End of a rover's forearm. It holds the servo that pitches the hand, and one bearing for the hand's yoke. One a year, for dusty ground.

In mm; x runs along the pitch axis from the forearm's middle plane:
- Forearm tube: 40 outside, square to the axis, ending 42 short of it. A 5 x 50 cross pin lies parallel to the axis, 62 from it.
- Servo: 70 across, from x = -26 (rear face) to 34 (output). The rear face has four M4 threads and four 5 mm dowel holes, 8 deep, alternating on a 48 circle.
- Yoke: inner faces at x = -35 and 34; its bridge swings past 43 from the axis, 90 degrees either way. Its 8 mm pin reaches in to x = -29.5 and runs in an 8 x 16 x 5 bearing.
- Two leads, 4.5 and 4, plug into the servo's side at x = -14, toward the forearm and below, once it is in the housing.
- Torque: 18 Nm, 36 at peak. The hand holds 5 kg, 244 from the axis.

Two cylinders meet here at right angles, one for the servo and one for the tube. Sintered PA12 makes that in one light piece, which matters at the end of an arm.

The servo's drum is 78 mm across, 4 mm clear of the yoke's bridge, with a 3.8 mm wall round a 70.4 mm bore. Its rear wall is 8 mm thick. Screws alone would creep loose in nylon, so four dowels carry the torque: 36 Nm at a 24 mm radius is 375 N each, or 9 MPa on 5 x 8 mm. The M4 heads are sunk 4.5 mm.

The bearing's seat is 16.3 mm, for bonding in line with the servo, because a printed bore isn't true enough for a press fit.

The 52 mm neck grips 40 mm of tube with epoxy and the cross pin. At the servo's peak the hand pushes with 36 / 0.244 = 148 N. At the neck's mouth, 82 mm behind the axis, that makes 48 Nm and stresses it by 5.5 MPa, of the 45 or so that PA12 bears. A 12 mm hole in the drum lets both leads out.

The part in build123d (millimetres):

```python
"""Wrist housing. On the forearm's end, with the tube along -y."""

import math
from build123d import *

PX = (1, 0, 0)
PY = (0, 1, 0)
PZ = (0, 0, 1)


def circle(d, count, first=0):
    return [polar(d / 2, first + 360 * k / count) for k in range(count)]


def polar(r, angle):
    return r * math.cos(math.radians(angle)), r * math.sin(math.radians(angle))


CLEAR = {3: 3.4, 4: 4.5, 5: 5.5, 6: 6.6, 8: 9}
GLUE = 0.3
FORE_L = 355
FORE_D = 40
FORE_END, FORE_PIN = FORE_L - 42, FORE_L - 62
PITCH_D = 70
PITCH_X = (-26, 34)
WRIST_D = 78
WRIST_BACK = -34
SERVO_SCREWS = circle(48, 4, 45)
SERVO_PINS = circle(48, 4)
WRIST_CABLE = (-14, 225)


def seat(origin, z=PZ, x=None):
    return Plane(origin, x_dir=x, z_dir=z).location


def on_x(points, x):
    return [(x, a, b) for a, b in points]


def rod(points, way, d, length, mode=Mode.ADD):
    with Locations(*[seat(p, way) for p in points]):
        Cylinder(d / 2, length, align=(Align.CENTER, Align.CENTER, Align.MIN), mode=mode)


def cut(points, way, d, length):
    rod(points, way, d, length, Mode.SUBTRACT)


with BuildPart() as p:
    rod([(WRIST_BACK, 0, 0)], PX, WRIST_D, 30 - WRIST_BACK)
    fillet(p.edges().filter_by(GeomType.CIRCLE).sort_by(Axis.X)[0], 4)
    rod([(0, -82, 0)], PY, 52, 60)
    chamfer(p.faces().sort_by(Axis.Y)[0].edges(), 2)
    cut([(PITCH_X[0], 0, 0)], PX, PITCH_D + 0.4, 60)
    cut([(0, -82, 0)], PY, FORE_D + GLUE, 82 - FORE_L + FORE_END)
    cut([(-26, FORE_PIN - FORE_L, 0)], PX, 5 + GLUE, 52)
    cut([(WRIST_BACK, 0, 0)], PX, 16 + GLUE, 5)  # the bearing is bonded in line with the servo
    cut([(WRIST_BACK, 0, 0)], PX, 12, 8)
    cut(on_x(SERVO_SCREWS, WRIST_BACK), PX, CLEAR[4], 8)
    cut(on_x(SERVO_SCREWS, WRIST_BACK), PX, 8, 4.5)
    cut(on_x(SERVO_PINS, WRIST_BACK), PX, 5 + GLUE, 8)
    cut([(WRIST_CABLE[0], *polar(33, WRIST_CABLE[1]))], (0, *polar(1, WRIST_CABLE[1])), 12, 8)

result = p.part
```
